The rigger opens and shuts a plate clamp with this lever, by up to 300 N of gloved hand force over 172° of turn. It sits on the last 10 mm of a 15.8 mm shaft, which has a 5 mm cross hole 5 mm from its end. Taking the shaft's axis as datum, with the clamp shut, x right and y up, the hole runs 22° above the horizontal, and the axis of a round hand grip stands at (-41, 55). The grip has a spigot 9.8 mm across and 5 mm long and is welded in from the lever's far side. The lever lives outdoors and must come off the shaft for repair. Yearly need: 3,000.

The grip stands 68.6 mm from the shaft, so 300 N gives 20.6 Nm. That is little for a 20 × 10 mm arm: about 31 MPa. S355 is ample, welds easily to the grip and can be laser-cut to outline. The lever is blackened after welding.

The thickness follows from the shaft and the pin. At 10 mm the lever is flush with the shaft's end and keeps 2.5 mm of steel on each side of the 5 mm cross hole. A spring pin through that hole carries the torque and can be punched out.

The hub is 30 mm across, wide enough for a standard 28 mm pin. The arm leaves it at right angles to the pin, so the hole opens on the hub's free flanks and not into the arm. It then bends toward the grip, with a 7 mm radius inside the bend. The grip's 10 mm hole goes right through, which leaves 5 mm behind the spigot for the weld.

CAD program (FreeCAD, mm):

```python
"""Lever."""

from math import acos, atan2, cos, degrees, radians, sin

import FreeCAD as App
import Part
from FreeCAD import Vector


def polar(radius, angle):
    return Vector(radius * cos(radians(angle)), radius * sin(radians(angle)), 0)


def bearing(v):
    return degrees(atan2(v.y, v.x))


SHAFT_D = 16
LEVER_T = 10
HUB_R = 15
ARM_R = 10
KNEE = Vector(-14, 35, 0)
TIP = Vector(-41, 55, 0)
LEVER = [
    (Vector(0, 0, 0), HUB_R),
    (KNEE, ARM_R + 0.5),
    (TIP, ARM_R),
    (KNEE + Vector(-14.5, -11, 0), -7),
]
GRIP_SPIGOT_D = 10
LARGE_PIN_D = 5
CROSS_PIN = bearing(KNEE) + 90  # the way of the lever's spring pin


def outline(arcs):
    lines = []
    for (a, ra), (b, rb) in zip(arcs, arcs[1:] + arcs[:1]):
        out = bearing(b - a) - degrees(acos((ra - rb) / (b - a).Length))
        lines.append((a + polar(ra, out), b + polar(rb, out), out))
    edges = []
    for (centre, radius), (start, end, out), (following, _, next_out) in zip(
        arcs[1:] + arcs[:1], lines, lines[1:] + lines[:1]
    ):
        turn = (next_out - out) % 360
        if radius < 0:  # a hollow arc turns clockwise
            turn -= 360
        middle = centre + polar(radius, out + turn / 2)
        edges.append(Part.LineSegment(start, end).toShape())
        edges.append(Part.Arc(end, middle, following).toShape())
    return Part.Face(Part.Wire(edges))


def cross_hole(diameter, z, angle=0):
    way = polar(1, angle)
    start = Vector(0, 0, z) - way * (2 * HUB_R)
    return Part.makeCylinder(diameter / 2, 4 * HUB_R, start, way)


lever = outline(LEVER).extrude(Vector(0, 0, LEVER_T))
lever = lever.cut(Part.makeCylinder(SHAFT_D / 2, LEVER_T))
lever = lever.cut(Part.makeCylinder(GRIP_SPIGOT_D / 2, LEVER_T, TIP))
lever = lever.cut(cross_hole(LARGE_PIN_D, LEVER_T / 2, CROSS_PIN))

result = lever
Part.show(result)
```
